Job: keep a padlock's ring-shaped shackle from sliding open until the key's cam lifts this piece out of the way. Datum: its pivot axis, angles counterclockwise from x.

- Turns on a 3.85 mm journal, in a gap 2.4 mm high.
- Ring: inner radius 20 mm about (−14.5, 1). The flank of its notch stands square to the 81.5° line, 14.25 mm out, with 1.6 mm root radii.
- A forced ring pushes with 500 N along that line toward the pivot.
- Lifted 15° counterclockwise, it must clear the ring.
- Cam about (−14.5, −3.5): 7.3 mm radius at rest, then a 9 mm lobe that has to do the lifting.
- A fixed 4 mm pin at 8.96 mm, 248.25°, is there to limit the swing both ways.
- A spring hook presses it clockwise, 6 mm out along the 81.5° line.
- 10,000 openings, damp, 200,000 a year.

The 500 N should not turn the catch, so the pawl lies on the 81.5° line itself and the push runs straight into the pivot. It is 14 mm long, 0.25 mm short of the flank so that it can drop in, and 3 mm wide. It reaches 1.7 mm into the ring and clears it by 0.9 mm when lifted. Its 0.8 mm corners leave a flat of 1.4 mm inside the notch's root radii, which bears at 500 / (1.4 × 2) = about 180 MPa.

Two more arms, 2.4 mm wide with round ends centred 6.8 mm out, straddle the fixed pin. The heel rests on it when locked. The finger, at 214°, rides the lobe, and meets the pin after 17°, just past the lift needed.

It is blanked from 2 mm stainless 420 and hardened to 50 HRC, for the flank and the rubbing lobe. The 4.0 mm hole leaves 2.2 mm of wall in the eye, more than the thickness, so it punches cleanly.

The part in CadQuery (millimetres):

```python
"""Catch."""

from math import acos, atan2, cos, degrees, hypot, radians, sin
import cadquery as cq


def polar(radius, angle):
    return cq.Vector(radius * cos(radians(angle)), radius * sin(radians(angle)))


PLUG_Y = -4.5
POST_D = 4
PIVOT = cq.Vector(14.5, -1)
LEVER_T = 2
LEVER_CORNER_R = 0.8
ARM_AT, KEY_OVERRUN = -43.5, 1  # the cam's arm when locked, and how far past that it turns to meet the fixed pin
ARM_W = 4
STOP_ALONG = 11.5
STOP = (
    cq.Vector(0, PLUG_Y)
    + polar(STOP_ALONG, ARM_AT + KEY_OVERRUN)
    + polar((ARM_W + POST_D) / 2, ARM_AT + KEY_OVERRUN + 90)
)
EYE_R, EYE_HOLE_D, FINGER_AT, FINGER_L, FINGER_W = 4.2, 4, 214, 6.8, 2.4
PAWL_AT = 81.5
PAWL_L = 14
PAWL_W = 3
STOP_FAR, STOP_AT = (STOP - PIVOT).Length, degrees(atan2(STOP.y - PIVOT.y, STOP.x - PIVOT.x)) % 360
FORK_HALF = degrees(acos((FINGER_L ** 2 + STOP_FAR ** 2 - (FINGER_W + POST_D) ** 2 / 4) / (2 * FINGER_L * STOP_FAR)))
HEEL_AT = STOP_AT + FORK_HALF


along_pawl = cq.Plane(origin=(0, 0, 0), xDir=polar(1, PAWL_AT), normal=(0, 0, 1))
catch = cq.Workplane(along_pawl).circle(EYE_R).extrude(LEVER_T)

for angle in (FINGER_AT, HEEL_AT):  # the cam lifts the finger, and the heel rests on a stop pin
    middle = polar(FINGER_L / 2, angle)
    catch = catch.union(
        cq.Workplane("XY")
        .center(middle.x, middle.y)
        .slot2D(FINGER_L + FINGER_W, FINGER_W, angle)
        .extrude(LEVER_T)
    )

# a push goes straight into the pivot
catch = catch.union(
    cq.Workplane(along_pawl).rect(PAWL_L, PAWL_W, centered=(False, True)).extrude(LEVER_T)
)


def is_corner(edge):
    """The roots of the limbs on the eye, and the corners of the pawl's tip."""
    at = edge.Center()
    return hypot(at.x, at.y) < EYE_R + 0.01 or hypot(at.x, at.y) > PAWL_L


catch = (
    catch.edges("|Z").filter(is_corner).fillet(LEVER_CORNER_R)
    .faces(">Z").workplane(origin=(0, 0, 0)).hole(EYE_HOLE_D)
)

result = catch
```
